At the measuring window of an analyser, a weighted arm presses each sample cup home with 0.54 N. Your part is what touches the cup, and it also carries the coil that reads the tag in the cup's back. Datum: the cup's back face on its axis, counting outward. An aluminium plate reaches from 1 to 7 mm and has a 36 mm opening on the axis. The arm's face is at 9.5 mm, with a hole for an M3 screw on the axis; it hinges 45 mm above. The coil is wound in place: 14 mm inside, 19 outside, 3 long, with a lead toward the arm. Between cups, the carousel's face passes underneath, 0.5 mm higher than a cup's back, and must lift your part without catching. With no cup there, your part must not fall through. The cup turns under it during reading. 120 a year.

The coil rules out metal, and the turning cup asks for something smooth. Acetal meets both, and the shape is fully round, so it is turned from rod.

The tip is flat, 20 mm across. From there a cone rises 2 mm while it widens to 33 mm. The carousel's 0.5 mm step meets this slope and lifts the shoe. The 33 mm body leaves 1.5 mm round it in the opening.

The coil's groove starts 3 mm behind the tip, close to the tag, and has a 14 mm core. A 1.2 mm hole leads the wire out toward the arm.

A flange of 39 mm, wider than the opening, begins at 8 mm. It stays 1 mm off the plate while a cup is present and rests on it when there is none.

An M3 thread in the core takes the arm's screw and ends short of the tip, which stays unbroken.

CAD program (build123d, mm):

```python
"""Pusher shoe."""

from build123d import *

PITCH = {1.6: 0.35, 2: 0.4, 3: 0.5, 4: 0.7, 5: 0.8, 6: 1}
LINER_T = 2
CUP_T = 12
PUSHER_W = 27
ARM_T = 7
SHOE_TIP, SHOE_CONE, SHOE_D, SHOE_FLANGE, SHOE_FLANGE_T = 20, 2, 33, 39, 1.5  # the carousel's face runs under the cone
SHOE_L = PUSHER_W - ARM_T / 2 - LINER_T - CUP_T
COIL_BORE = 14
COIL_Z = 3
COIL_T = 3
COIL_LEAD = 8.5
DOWN = (Align.CENTER, Align.CENTER, Align.MAX)


def half_section(*corners):
    """Half of a turned piece through corners (diameter, z), or (diameter, z, chamfer)."""
    with BuildSketch(Plane.XZ) as sketch:
        Polygon(*[(corner[0] / 2, corner[1]) for corner in corners], align=None)
        for d, z, size in [corner for corner in corners if len(corner) == 3]:
            chamfer(sketch.vertices().sort_by_distance((d / 2, z, 0))[0], size)
    return sketch.sketch


def on_top(points, z):
    return Locations(*[(x, y, z) for x, y in points])


def drill(d, depth):
    Cylinder(d / 2, depth, align=DOWN, mode=Mode.SUBTRACT)


def tap(m, depth):
    """A blind thread, and the core hole that runs on under it."""
    drill(m, depth)
    drill(m - PITCH[m], depth + 2 * PITCH[m])


flange = SHOE_L - SHOE_FLANGE_T
with BuildPart() as shoe:
    revolve(half_section(
        (0, 0), (SHOE_TIP, 0), (SHOE_D, SHOE_CONE), (SHOE_D, COIL_Z), (COIL_BORE, COIL_Z), (COIL_BORE, COIL_Z + COIL_T),
        (SHOE_D, COIL_Z + COIL_T), (SHOE_D, flange), (SHOE_FLANGE, flange), (SHOE_FLANGE, SHOE_L), (0, SHOE_L)), Axis.Z)
    with on_top([(0, 0)], SHOE_L):
        tap(3, 7.3)
    with on_top([(COIL_LEAD, 0)], SHOE_L):  # way for the coil's lead
        drill(1.2, SHOE_L - COIL_Z - COIL_T)

result = shoe.part
```
